This small pipe feeds the cooling nozzle on top of a firefighting robot, which rains water on the machine near flames.

Datum: the upright axis of a stainless 304 manifold, and the floor. The pipe starts in a round socket in the manifold's side, 12.2 mm across, 476 mm up, from 20 to 25 mm off the axis. It is welded there. It ends upright, 170 mm from the axis and 544 mm up. The nozzle screws over that end with an M12 × 1 thread 10 mm long and passes through a 26 mm hole in the cover.

Beside the straight line between the two stands a valve housing. Its corner, rounded to 10 mm, comes nearest to that line 104 mm out, 23 mm to the side, and it stands from 467 to 527 mm up.

Flow is 8 L/min at 8 bar, and pressure can reach 16 bar. The robot shakes. Make 60 a year.

Both ends are 12 mm, so one tube of that size can go from socket to nozzle with no fitting between. It is welded to a 304 manifold and often wet, hence 304.

The wall is 2 mm for the thread's sake. Pressure alone would need far less: 1.6 MPa × 8 / 4 is 3.2 MPa of mean hoop stress. Below an M12 × 1 thread about 1.4 mm of wall remains. The 8 mm bore passes 8 L/min at 2.7 m/s.

The route is one level run and one upright, joined by a single bend of 36 mm radius, three times the tube's diameter. An elbow would add two welds. The bend leaves 32 mm of straight tube at the top, enough for the 10 mm thread and a grip behind it. Running straight, the pipe passes the valve housing's corner with 17 mm to spare.

It is bent from cut tube, and the tip is threaded.

The model, in CadQuery:

```python
"""Spray pipe."""

import cadquery as cq

SPRAY_D = 12
SPRAY_WALL = 2
SPRAY_BEND = 36
SPRAY_Z = 476
SPRAY_SOCKET = 20
DECK_SPRAY = (170, -45)
DECK_SPRAY_Z = 544

path = (
    cq.Workplane("XZ")
    .moveTo(SPRAY_SOCKET, SPRAY_Z)
    .lineTo(DECK_SPRAY[0] - SPRAY_BEND, SPRAY_Z)
    .tangentArcPoint((DECK_SPRAY[0], SPRAY_Z + SPRAY_BEND), relative=False)
    .lineTo(DECK_SPRAY[0], DECK_SPRAY_Z)
)

result = (
    cq.Workplane("YZ", origin=(SPRAY_SOCKET, 0, SPRAY_Z))
    .circle(SPRAY_D / 2)
    .circle(SPRAY_D / 2 - SPRAY_WALL)
    .sweep(path)
)
```
